A sweeper's pull-out litter hopper runs on small plastic wheels and rollers. Each of them needs an axle on the hopper's thin wall.

- Six carry a wheel or roller, 16 mm wide with an 8.2 mm bore. A seventh stands under the hopper's nose as a pin, and runs into a 9 mm slot to centre it.
- The hopper is stainless sheet, 2 mm thick at the sides and 1.5 mm at the nose, with 10.1 mm holes.
- Wheels must turn freely, clear of the wall, and be replaceable without special tools.
- The full hopper weighs about 80 kg. On uneven ground two wheels may carry it all: 400 N each.
- Litter water and salt.
- Seven on each machine, 1,400 a year.

One stub serves all seven places, which makes 1,400 alike a year: a good batch for a bar lathe. It is stainless 304, like the hopper, so that it can be welded in and stands up to litter water. Salt can still stain and pit it, above all in the gap under the collar, so the hopper must be rinsed with fresh water after work on salted roads.

A 9.8 mm spigot, 2 mm long, drops into the wall's hole and locates the stub for welding. An 18 mm collar, also 2 mm thick, stands it square and keeps the wheel off the wall. The 7.9 mm journal suits the 8.2 mm bores, and also enters the 9 mm slot.

A wheel's middle lies about 8 mm from the collar. With 400 N the journal bends with 3.3 Nm; its section modulus is 48 mm³, so the stress is 68 MPa, a third of the steel's yield.

A groove of 6 mm diameter, 16.4 mm beyond the collar, takes a snap-on clip. It leaves the wheel a little end play, and comes off with a screwdriver.

The part in build123d (millimetres):

```python
"""Castor stub."""

import math
from build123d import *

LEFT, RIGHT = SIDES = (-1, 1)
PITCH = {3: 0.5, 4: 0.7, 5: 0.8, 6: 1, 8: 1.25, 10: 1.5, 16: 2}
TAP_DRILL = {3: 2.5, 4: 3.3, 5: 4.2, 6: 5, 8: 6.8, 10: 8.5}
CHAMFER = 0.5
CASTOR_STUB = dict(start=-2, outside=[(9.8, 0), (18, 2), (7.9, 21.5)], grooves=[(6, 18.4, 19.2)])


def steps_of(start, steps, inward=1):
    """The (radius, z) line of a row of turned steps, with a chamfer on each corner that stands out."""
    line, radii = [], [-math.inf * inward, *(d / 2 for d, _ in steps), -math.inf * inward]
    for k, (z0, z1) in enumerate(zip([start, *(z for _, z in steps)], (z for _, z in steps)), 1):
        r = radii[k]
        low, high = (min(CHAMFER, (r - radii[k + side]) * inward) for side in SIDES)
        line += [(r - low * inward, z0), (r, z0 + low)] if low > 0 else [(r, z0)]
        line += [(r, z1 - high), (r - high * inward, z1)] if high > 0 else [(r, z1)]
    return [b for a, b in zip([None, *line], line) if not a or math.dist(a, b) > 1e-6]


def turned(start, outside, inside=(), taps=None, grooves=(), thread=None, root=None, hollow=None):
    """A piece revolved about z, with its grooves and tapped ends."""
    end = outside[-1][1]
    with BuildPart() as piece:
        with BuildSketch(Plane.XZ) as section:
            Polygon(*steps_of(start, outside), *(steps_of(start, inside, -1)[::-1] or [(0, end), (0, start)]), align=None)
            if root:
                fillet(section.vertices().filter_by(lambda v: abs(v.Y - root[0]) < 0.01).sort_by(Axis.X)[0], root[1])
            for diameter, z0, z1 in grooves:
                with Locations((diameter / 2, z0)):
                    Rectangle(10, z1 - z0, align=Align.MIN, mode=Mode.SUBTRACT)
            if hollow:
                radius, floor = hollow[0] / 2, start + hollow[1]
                Polygon((0, start), (radius, start), (radius, floor), (0, floor + 0.6 * radius), align=None, mode=Mode.SUBTRACT)
        revolve()
        for way, (size, depth) in (taps or {}).items():
            core, drilled = TAP_DRILL[size] / 2, depth + 3 * PITCH[size]
            with BuildSketch(Plane.XZ):
                Polygon(*[(r, (end if way > 0 else start) - way * z) for r, z in ((0, 0), (size / 2, 0), (size / 2, depth), (core, depth), (core, drilled), (0, drilled + 0.6 * core))], align=None)
            revolve(mode=Mode.SUBTRACT)
    return piece.part


result = turned(**CASTOR_STUB)
```
